This part hangs a pallet truck's drive wheel from its steering bearings and houses the first gears. Origin: steering axis on wheel axis; h up, y along the axle, angles from the top toward the bracket (mm).

Steering: two 70-bore bearings, h 132–172; six M8, Ø57; two cables down the middle, out toward −y; stops at y 40–54.
Tyre: Ø210, y ±38, loaded 6,250 N.
Motor: Ø120 face at y 51, Ø52 pilot to 59, M8 on Ø96 at 64/120/180/240/296°, dowel Ø6 at h 32, −28 aside. Face seal Ø173, y 51.
Countershaft, h 60: pinion Ø29, y 28–53, in the wheel's ring gear (Ø142 inside); bearing 47 × 14 from y 53; gear Ø98 beyond 68, dished to 74.
Cover, y 76.5: M6 at radius 56.5 (±95°, ±150°) and 62.5 round the countershaft (±35°, ±92°); dowels 57.5 (−135°), 62.5 (63°).
Bracket: 79 aside, M5 at h 114, y −18 and 42.
Grease must reach the motor side. 40,000 yearly.

The tyre's load acts 51 mm in front of the motor's seat, so one leg must take about 320 N m there. I cast leg, deck, spigot and gear case as one piece in ductile iron; separate pieces would put joints in that load path. The leg is 10 mm thick, 8 inside the gear case, and grows to 19 under the deck, and the case wall and three ribs stiffen it.

The deck arches over the tyre at radius 108, which leaves 3 mm of air, and its top is at h 123. The spigot is bored 33 mm for the cables, which leave by a window 23 wide below the collar. A lug behind the collar meets the stops.

The gear room is drafted 3° so that the pattern leaves the sand. A boss inside it holds the countershaft's bearing, with a circlip groove above. Two 12 mm ports let grease through the leg. The spigot, seats, joint, pad and leg face are machined; the seal needs that face smooth.

The part in build123d (millimetres):

```python
"""Carrier. X is the brief's h, Y runs aside toward the bracket, and Z is the brief's y; the origin is the same."""

import math
from build123d import *

CENTRES = 60
INNER_BEARING, INNER_BEARING_Z = (20, 47, 14), 53  # NUP 204, open; C0 22 kN against 11.2 when the tyre skids
CLIP_GROOVE_D, CLIP_GROOVE_W = 49.5, 1.85  # DIN 472 - 47
CLIP_Z = INNER_BEARING_Z + INNER_BEARING[2]
LEG_R, LEG_Z, BACK_Z, BACK_X = 90, (51, 61), 70, 61
DECK_X, DECK_BACK, DECK_FRONT, FRONT_Z, DECK_CORNER, DECK_EDGE = 123, 65, 41, -41, 17, 3
ARCH_R = 108
PAD_Y, PAD_Z, PAD_X, PAD_BLEND = 79, -33, 83, 4
PAD_HOLES_X, PAD_HOLES_Z = 114, (-18, 42)
SPIGOT_D, SPIGOT_X = 70, 172  # takes two 6014 bearings
COLLAR_D, COLLAR_X, NECK_D, NECK_FILLET = 77, (130, 132), 79, 4
SPIGOT_BORE, SPIGOT_PCD, SPIGOT_SCREWS = 33, 57, 6
WINDOW_W, WINDOW_X = 23, 114
LUG_W, LUG_Z, LUG_BLEND = 11, 54, 1.5
RIB_T, RIB_ANGLES = 7, (125, 180, 235)
CASE_R, CASE_Z = (64, 70), 76.5  # round the axle, round the countershaft
ROOM_R, ROOM_Z = (50, 55), 59
BOSS_D, BOSS_Z, BOSS_EYE = 58, 72, 36
NOSE_PCD, NOSE_ANGLES, NOSE_SINK_D, NOSE_SINK_Z = 96, (64, 120, 180, 240, 296), 15, 57.5  # the heads pass the gear
NOSE_DOWEL, NOSE_DOWEL_FIT = (32, -28), 0.02  # so much tight in the solid part of the nose, and free in the carrier
PORT_D, PORT_PCD, PORT_ANGLE = 12, 136, 40  # grease and air pass from the gear's rim to the ring gear's teeth
DRAFT, DECK_DRAFT = 3, 1
EDGE_BREAK, LEG_BREAK_X = 0.4, 70  # on the cut edges of carrier and cover; the leg's rim is broken up to this height, and as cast above it
COVER_CIRCLES = (56.5, 62.5)
COVER_ANGLES = ((-150, -95, 95, 150), (-92, -35, 35, 92))
DOWEL_D = 6
DOWEL_SEAT = 8
PILOT_D = 52
THREADS = {3: (0.5, 3.4), 4: (0.7, 4.5), 5: (0.8, 5.5), 6: (1, 6.6), 8: (1.25, 9)}
SPIGOT_TAP, PAD_TAP, CASE_TAP, NOSE_TAP = (8, 16, 20), (5, 10, 13), (6, 13, 16), (8, 15.5, 18.5)
UP = (Align.CENTER, Align.CENTER, Align.MIN)
DOWN = (Align.CENTER, Align.CENTER, Align.MAX)


def polar(radius, angle, x=0):
    return (x + radius * math.cos(math.radians(angle)), radius * math.sin(math.radians(angle)))


def lean(height, angle):
    return height * math.tan(math.radians(angle))


def clear(size):
    return THREADS[size][1]


def tap_drill(size):
    return round(size - THREADS[size][0] + 1e-6, 1)


COVER_SCREWS = [polar(r, a, x) for r, x, angles in zip(COVER_CIRCLES, (0, CENTRES), COVER_ANGLES) for a in angles]
COVER_DOWELS = [polar(COVER_CIRCLES[1], 63, CENTRES), polar(COVER_CIRCLES[0] + 1, -135)]
NOSE_SCREWS = [polar(NOSE_PCD / 2, a) for a in NOSE_ANGLES]
PORTS = [polar(PORT_PCD / 2, side * PORT_ANGLE) for side in (-1, 1)]


def at(z, points=((0, 0),)):
    return Locations(*[(x, y, z) for x, y in points])


def sink(d, depth):
    """A round hole downward from each current place."""
    Cylinder(d / 2, depth, align=DOWN, mode=Mode.SUBTRACT)


def lead_in(d, size):
    """A 45 degree chamfer at the mouth of a hole."""
    Cone(d / 2 - 0.2, d / 2 + size, size + 0.2, align=DOWN, mode=Mode.SUBTRACT)


def tapped(size, thread, drilled):
    sink(size, thread)
    sink(tap_drill(size), drilled)
    lead_in(size, 0.3)


def drafted(sketch, height, angle):
    """A sketch raised by height, its sides leaning in by angle."""
    with BuildPart() as prism:
        extrude(sketch, amount=height, dir=(0, 0, 1))
        sides = prism.faces().filter_by(lambda face: abs(face.normal_at().Z) < 0.01)
        draft(sides, Plane.XY.offset(sketch.bounding_box().min.Z), angle)
    return prism.part


def case_outline(radii, z, grow=0.0):
    """Two circles, round the axle and the countershaft, and their tangents."""
    low, high = radii[0] + grow, radii[1] + grow
    angle = 90 + math.degrees(math.asin((high - low) / CENTRES))
    with BuildSketch(Plane.XY.offset(z)) as outline:
        with BuildLine():
            lower = ThreePointArc(polar(low, angle), (-low, 0), polar(low, -angle))
            upper = ThreePointArc(polar(high, -angle, CENTRES), (CENTRES + high, 0), polar(high, angle, CENTRES))
            Line(lower @ 1, upper @ 0)
            Line(upper @ 1, lower @ 0)
        make_face()
    return outline.sketch


def leg_outline(z, above=None):
    """The disc behind the wheel, with flanks that run up past the deck."""
    reach = math.hypot(DECK_X, DECK_BACK)
    angle = math.degrees(math.atan2(DECK_BACK, DECK_X) + math.acos(LEG_R / reach))
    x, y = polar(LEG_R, angle)
    top = (DECK_X + 0.1 * (DECK_X - x), DECK_BACK + 0.1 * (DECK_BACK - y))
    with BuildSketch(Plane.XY.offset(z)) as outline:
        with BuildLine():
            ThreePointArc((x, y), (-LEG_R, 0), (x, -y))
            Polyline((x, -y), (top[0], -top[1]), top, (x, y))
        make_face()
        if above:
            Rectangle(2 * above, 3 * LEG_R, mode=Mode.SUBTRACT)
            Rectangle(2 * LEG_R, 3 * LEG_R, align=(Align.MAX, Align.CENTER), mode=Mode.SUBTRACT)
    return outline.sketch


def leg_rim():
    """The edge of the leg's machined face, from one flank round to the other."""
    face = split(leg_outline(LEG_Z[0]), Plane.YZ.offset(LEG_BREAK_X), Keep.BOTTOM, mode=Mode.PRIVATE)
    return Wire(face.edges().sort_by(Axis.X)[:-1])


def pad_rim(carrier):
    """The square edges of the side pad: all but the one toward the facet."""
    pad = carrier.faces().filter_by(Axis.Y).sort_by(Axis.Y)[-1]
    return Wire(pad.outer_wire().edges().sort_by(Axis.Z)[:-1])


def carrier_body(stock=0.0):
    """Deck, pad, leg, gear case and stop lug, as they are cast; stock stands on the joint and the lug."""
    with BuildPart() as body:
        # side pad, with a facet toward the leg
        with BuildSketch(Plane.YZ.offset(PAD_X)):
            Polygon((0, PAD_Z), (PAD_Y, PAD_Z), (PAD_Y, LEG_Z[0]), (DECK_BACK - 1, BACK_Z), (0, BACK_Z), align=None)
        extrude(amount=DECK_X - PAD_X)
        fillet(body.edges().filter_by(Axis.Y).group_by(Axis.Z)[0].sort_by(Axis.X)[-1], DECK_EDGE)
        with BuildSketch(Plane.XZ):
            Polygon((PAD_X, LEG_Z[0]), (PAD_X + 1, BACK_Z), (PAD_X - 5, BACK_Z), (PAD_X - 5, PAD_Z),
                    (PAD_X + lean(LEG_Z[0] - PAD_Z, DECK_DRAFT), PAD_Z), align=None)
        extrude(amount=2 * PAD_Y, both=True, mode=Mode.SUBTRACT)
        # deck, arched over the tyre
        with BuildPart() as deck:
            with BuildSketch(Plane.YZ.offset(PAD_X + 2)) as plan:
                Polygon((-DECK_FRONT, FRONT_Z), (DECK_FRONT, FRONT_Z), (DECK_BACK, LEG_Z[0]), (-DECK_BACK, LEG_Z[0]), align=None)
                fillet(plan.vertices().group_by(Axis.Y)[0], DECK_CORNER)
                with Locations((0, PAD_Z)):
                    Rectangle(PAD_Y, LEG_Z[0] - PAD_Z, align=Align.MIN)
                fillet(plan.vertices().sort_by_distance((DECK_FRONT, PAD_Z))[0], PAD_BLEND)
            extrude(amount=DECK_X - PAD_X - 2)
            fillet(deck.edges().group_by(Axis.X)[-1].sort_by(Axis.Z)[:-1].sort_by(Axis.Y)[:-1], DECK_EDGE)
        with BuildPart(mode=Mode.SUBTRACT) as arch:
            with at(LEG_Z[0]):
                Cone(ARCH_R + lean(100, DECK_DRAFT), ARCH_R, 100, align=DOWN)
            fillet(arch.edges().group_by(Axis.Z)[-1], 3)
        # leg, thicker under the deck
        with BuildPart() as leg:
            add(drafted(leg_outline(LEG_Z[0]), LEG_Z[1] - LEG_Z[0], DRAFT))
            fillet(leg.edges().group_by(Axis.Z)[-1], 3)
        with BuildPart() as back:
            add(drafted(leg_outline(LEG_Z[0], above=BACK_X), BACK_Z - LEG_Z[0], DRAFT))
            fillet(back.edges().group_by(Axis.Z)[-1], 2)
        # gear case and its ribs
        with BuildPart() as case:
            add(drafted(case_outline(CASE_R, LEG_Z[1], lean(CASE_Z - LEG_Z[1], DRAFT)), CASE_Z + stock - LEG_Z[1], DRAFT))
            extrude(case_outline(CASE_R, LEG_Z[1], 4.5), amount=1, dir=(0, 0, -1))
            fillet(case.faces().filter_by(Axis.Z).sort_by(Axis.Z)[1].inner_wires()[0].edges(), 3)
        with BuildPart(mode=Mode.PRIVATE) as rib:
            with BuildSketch(Plane.XY.offset(LEG_Z[1] - 1)):
                with Locations((CASE_R[0] + 7, 0)):
                    Rectangle(24, RIB_T + 1)
            extrude(amount=CASE_Z - LEG_Z[1] - 1, taper=DRAFT)
            split(bisect_by=Plane((CASE_R[0], 0, CASE_Z - 3), z_dir=(0.75, 0, 1)), keep=Keep.BOTTOM)
        with Locations(*[Rot(Z=a) for a in RIB_ANGLES]):
            add(rib.part)
        split(bisect_by=Plane.YZ.offset(DECK_X), keep=Keep.BOTTOM)
        # gear room and countershaft boss
        with BuildPart(mode=Mode.SUBTRACT) as room:
            add(drafted(case_outline(ROOM_R, ROOM_Z, -lean(CASE_Z - ROOM_Z, DRAFT)), CASE_Z - ROOM_Z + 5, -DRAFT))
            fillet(room.edges().group_by(Axis.Z)[0], 3)
        with at(ROOM_Z, [(CENTRES, 0)]):
            Cone(BOSS_D / 2 + 1, BOSS_D / 2, BOSS_Z - ROOM_Z, align=UP)
        fillet(body.edges(Select.LAST).group_by(Axis.Z)[0], 2.5)
        # neck under the collar
        with BuildPart():
            with BuildSketch():
                with BuildLine():
                    foot = NECK_D / 2 + NECK_FILLET
                    blend = RadiusArc((DECK_X, foot), (DECK_X + NECK_FILLET, NECK_D / 2), NECK_FILLET)
                    Polyline(blend @ 1, (COLLAR_X[0], NECK_D / 2), (COLLAR_X[0], 0), (DECK_X - 4, 0), (DECK_X - 4, foot), blend @ 0)
                make_face()
            revolve(axis=Axis.X)
            split(bisect_by=Plane.XY.offset(FRONT_Z))
        # lug for the truck's steering stops
        with BuildPart() as lug:
            with BuildSketch(Plane.YZ.offset(DECK_X)):
                with Locations((0, LUG_Z - 10)):
                    RectangleRounded(LUG_W + 2, 22, 3)
            extrude(amount=COLLAR_X[0] + stock - DECK_X, taper=6)
            with Locations((DECK_X, 0, LUG_Z - 10)):
                Box(1, 2 * LUG_W, 28, align=(Align.MAX, Align.CENTER, Align.CENTER))
            fillet(lug.faces().filter_by(Axis.X).sort_by(Axis.X)[1].inner_wires()[0].edges(), LUG_BLEND)
    return body.part


def cable_way():
    """The window in the deck's front and the foot of the spigot's bore."""
    with BuildPart() as way:
        with BuildSketch(Plane.XY):
            with Locations(((WINDOW_X + COLLAR_X[0] - 0.5) / 2, 0)):
                RectangleRounded(COLLAR_X[0] - 0.5 - WINDOW_X, WINDOW_W, 3)
        extrude(amount=FRONT_Z - 15)
        with Locations(Plane.YZ.offset(WINDOW_X)):
            Cylinder(SPIGOT_BORE / 2, COLLAR_X[1] - WINDOW_X, align=UP)
    return way.part


body, way, rim = carrier_body(), cable_way(), leg_rim()
with BuildPart() as carrier:
    add(body)
    # steering spigot
    with BuildSketch():
        Polygon((COLLAR_X[0], 0), (SPIGOT_X, 0), (SPIGOT_X, SPIGOT_D / 2 - 1), (SPIGOT_X - 1, SPIGOT_D / 2), (COLLAR_X[1], SPIGOT_D / 2),
                (COLLAR_X[1], COLLAR_D / 2 - EDGE_BREAK), (COLLAR_X[1] - EDGE_BREAK, COLLAR_D / 2), (COLLAR_X[0], COLLAR_D / 2), align=None)
    revolve(axis=Axis.X)
    # broken edges of joint, pad and leg
    chamfer(carrier.faces().sort_by(Axis.Z)[-1].outer_wire().edges(), EDGE_BREAK)
    chamfer(pad_rim(carrier).edges(), EDGE_BREAK)
    with BuildSketch(Plane(rim @ 0, x_dir=(0, 0, 1), z_dir=rim % 0)):
        RegularPolygon(EDGE_BREAK, 4)
    sweep(path=rim, mode=Mode.SUBTRACT)
    add(way, mode=Mode.SUBTRACT)
    with Locations(Plane.YZ.offset(SPIGOT_X)):
        sink(SPIGOT_BORE, SPIGOT_X - COLLAR_X[1])
        lead_in(SPIGOT_BORE, 1.5)
        with PolarLocations(SPIGOT_PCD / 2, SPIGOT_SCREWS):
            tapped(*SPIGOT_TAP)
    with Locations(*[Plane((PAD_HOLES_X, PAD_Y, z), z_dir=(0, 1, 0)) for z in PAD_HOLES_Z]):
        tapped(*PAD_TAP)
    # seat of the motor's nose
    with at(CASE_Z):
        sink(PILOT_D, CASE_Z - LEG_Z[0])
    with at(CASE_Z, NOSE_SCREWS):
        sink(NOSE_SINK_D, CASE_Z - NOSE_SINK_Z)
        sink(clear(NOSE_TAP[0]), CASE_Z - LEG_Z[0])
    with at(CASE_Z, [NOSE_DOWEL]):
        sink(DOWEL_D + NOSE_DOWEL_FIT, CASE_Z - LEG_Z[0])
    with Locations(Plane.XY.offset(LEG_Z[0]).reverse()):
        lead_in(PILOT_D, 1)
    with Locations(Pos(*NOSE_DOWEL, LEG_Z[0]) * Rot(X=180)):
        lead_in(DOWEL_D + NOSE_DOWEL_FIT, 0.7)
    # grease ports to the ring gear
    with at(CASE_Z, PORTS):
        sink(PORT_D, CASE_Z - LEG_Z[0])
    # seat of the countershaft's bearing
    with at(BOSS_Z, [(CENTRES, 0)]):
        sink(INNER_BEARING[1], BOSS_Z - INNER_BEARING_Z)
        sink(BOSS_EYE, BOSS_Z - LEG_Z[0])
        lead_in(INNER_BEARING[1], 0.5)
    with at(CLIP_Z + CLIP_GROOVE_W, [(CENTRES, 0)]):
        sink(CLIP_GROOVE_D, CLIP_GROOVE_W)
    # joint face
    with at(CASE_Z, COVER_SCREWS):
        tapped(*CASE_TAP)
    with at(CASE_Z, COVER_DOWELS):
        sink(DOWEL_D, DOWEL_SEAT)
        lead_in(DOWEL_D, 0.3)

result = carrier.part
```
